Each drive motor of a small classroom robot needs an upright wall that also ties the two decks together. One design must serve both sides, 4,000 pieces a year.

Measure rearward from the axle and up or down from mid-height. The decks are 2 mm thick, with 35 mm between them. Each has 3.3 × 10.3 mm slots centred at −7.5 and 40.5, and a hole at 11.5 for an M3 × 12 screw. The nuts are 5.5 mm across flats and 2.4 mm thick, and pupils must be able to tighten the screws without a spanner.

The gearbox lies flat on the outer face, from −11 to 26 and 11.2 mm above and below mid-height. Its two M3 holes are at 20.3, 8.75 mm above and below. The wheel's centre plane is 36.2 mm outboard of that face and may carry 25 N. The decks' front edge is at −19.

With 25 N at 36.2 mm, the wheel puts 0.9 N m into the wall, which the decks resist with 26 N each. At the gearbox screws that bends the wall by 26 × 8.75 = 228 N mm. If only the 37 mm that the gearbox covers works, less the nut slot and a screw hole, 3 mm acrylic sees about 5 MPa, which is modest.

I laser-cut the wall from extruded sheet gauged at 2.9 to 3.2 mm, so it always enters the 3.3 mm slots. It runs from −18 to 51, with two 10 mm tabs on each edge that end flush with the decks. Their corners have a 0.3 mm lead-in.

Each edge has a cross-shaped slot for the deck screw. Its 5.6 mm window stops the nut from turning. The window ends 6.0 mm from the edge and the gearbox starts at 6.3, so the protruding nut clears it. The screw reaches 10 mm in; the channel is 11.5 mm deep. The wall is symmetrical about mid-height, so it fits either side.

The model, in build123d:

```python
"""Motor wall."""

from build123d import *

RIGHT, LEFT = -1, 1
SIDES = (RIGHT, LEFT)
DECK_T, WALL_T, WALL_H = 2, 3, 35
WALL_FRONT = -18
WALL_REAR = 51
WALL_TABS, WALL_SCREW_Y = (-7.5, 40.5), 11.5
TAB_L = 10
TAB_LEAD = 0.3
M3_CLEAR = 3.4
NUT_H = 2.4
CHANNEL_W, CHANNEL_L, NUT_SEAT, NUT_PLAY = 3.3, 11.5, 3.3, 0.3  # nut slots in the walls
NUT_WINDOW = 5.6  # close on the flats of an ISO 4032 M3 nut, which it holds against the screw's locking patch
MOUNT_X = 20.3
MOUNT_PITCH = 17.5
PITCH = 2.54


def row(count, pitch=PITCH):
    return [(k - (count - 1) / 2) * pitch for k in range(count)]


def wall_sketch(start, end, tabs, screw=None):
    """A wall with its tabs on the upper and the lower edge, and there a cross-shaped nut slot if it takes a screw."""
    edge = WALL_H / 2
    with BuildSketch() as wall:
        with Locations(((start + end) / 2, 0)):
            Rectangle(end - start, WALL_H)
        with Locations([(x, 0) for x in tabs]):
            Rectangle(TAB_L, WALL_H + 2 * DECK_T)
        chamfer([v for v in wall.vertices() if abs(v.Y) > edge + 1], TAB_LEAD)
        if screw is not None:
            with Locations([(screw, way * (edge - CHANNEL_L / 2)) for way in SIDES]):
                Rectangle(CHANNEL_W, CHANNEL_L, mode=Mode.SUBTRACT)
            with Locations([(screw, way * (edge - NUT_SEAT - (NUT_H + NUT_PLAY) / 2)) for way in SIDES]):
                Rectangle(NUT_WINDOW, NUT_H + NUT_PLAY, mode=Mode.SUBTRACT)
    return wall.sketch


with BuildPart() as wall:
    extrude(wall_sketch(WALL_FRONT, WALL_REAR, WALL_TABS, WALL_SCREW_Y), WALL_T)
    with Locations([(MOUNT_X, y) for y in row(2, MOUNT_PITCH)]):  # the two holes of a BO gearmotor
        Hole(M3_CLEAR / 2)

result = wall.part
```
